- Carries the hand-turned spindle that moves a machine head sideways, and takes the spindle's thrust both ways.
- It sits on the outer face of an upright end plate. Datum: the spindle's axis and that face.
- The end plate has a 24 mm bore round the axis and two M5 threads, 17 mm to each side and 14 mm below it. Its top is 20 mm above the axis and its foot stands on a base 30 mm below. The base ends flush with the plate's outer face; beyond it, under the block and the handwheel, a deck lies 45 mm below the axis.
- Spindle: 12 mm journal, 69 mm long, ending in a 20 mm collar that turns inside the bore. A handwheel of 80 mm sits on the free end.
- Bearings: bought bronze flanged bushes, 12 × 16 mm, 12 mm under a 2 mm flange.
- Thrust: up to 1.1 kN either way, by hand.
- Yearly need: 100, for a dry hall.

Thrust both ways calls for two flanged bushes, one pressed into each end of a single 16 mm bore. The collar runs on one flange and the handwheel's hub on the other. A 40 mm long block keeps the bushes 16 mm apart inside, which steadies the journal against a hand on the wheel's rim.

I mill it from 6061, 40 × 48 × 44 mm, in two set-ups, and anodise it. Its top is level with the end plate's, and its underside ends 6 mm above that plate's foot.

Two M5 screws pass through the whole length. They sit below the axis, so a pull away from the plate tips the block about its lower edge. The levers are 24 mm for the thrust and 10 mm for the screws: 1,100 × 24/10 = 2.6 kN, or 1.3 kN a screw, which an M5 holds.

The model, in FreeCAD:

```python
"""Shift block."""

import FreeCAD as App
import Part
from FreeCAD import Vector

RIGHT = Vector(1, 0, 0)
CLEAR = {3: 3.4, 4: 4.5, 5: 5.5, 6: 6.6, 8: 9, 10: 11, 12: 13.5}  # clearance holes, ISO 273 medium


def pair(half, middle=0):
    return (middle - half, middle + half)


SHIFT_BLOCK = (40, 48, 44)
SHIFT_SCREWS = [Vector(0, y, -14) for y in pair(17)]


def block(xs, ys, zs, r, about):
    """A cuboid between these limits, with its edges along one axis rounded."""
    solid = Part.makeBox(xs[1] - xs[0], ys[1] - ys[0], zs[1] - zs[0], Vector(xs[0], ys[0], zs[0]))
    edges = [e for e in solid.Edges if abs(e.tangentAt(e.FirstParameter).dot(about)) > 0.999]
    return solid.makeFillet(r, edges)


def holes(solid, points, way, d, depth):
    """Holes into a face that looks this way."""
    return solid.cut([Part.makeCylinder(d / 2, depth, p, way * -1) for p in points])


O = [Vector()]

l, w, h = SHIFT_BLOCK
housing = block((-l, 0), pair(w / 2), (20 - h, 20), r=2, about=RIGHT)
housing = holes(housing, O, RIGHT, 16, l)
housing = holes(housing, SHIFT_SCREWS, RIGHT, CLEAR[5], l)

result = housing
Part.show(result)
```
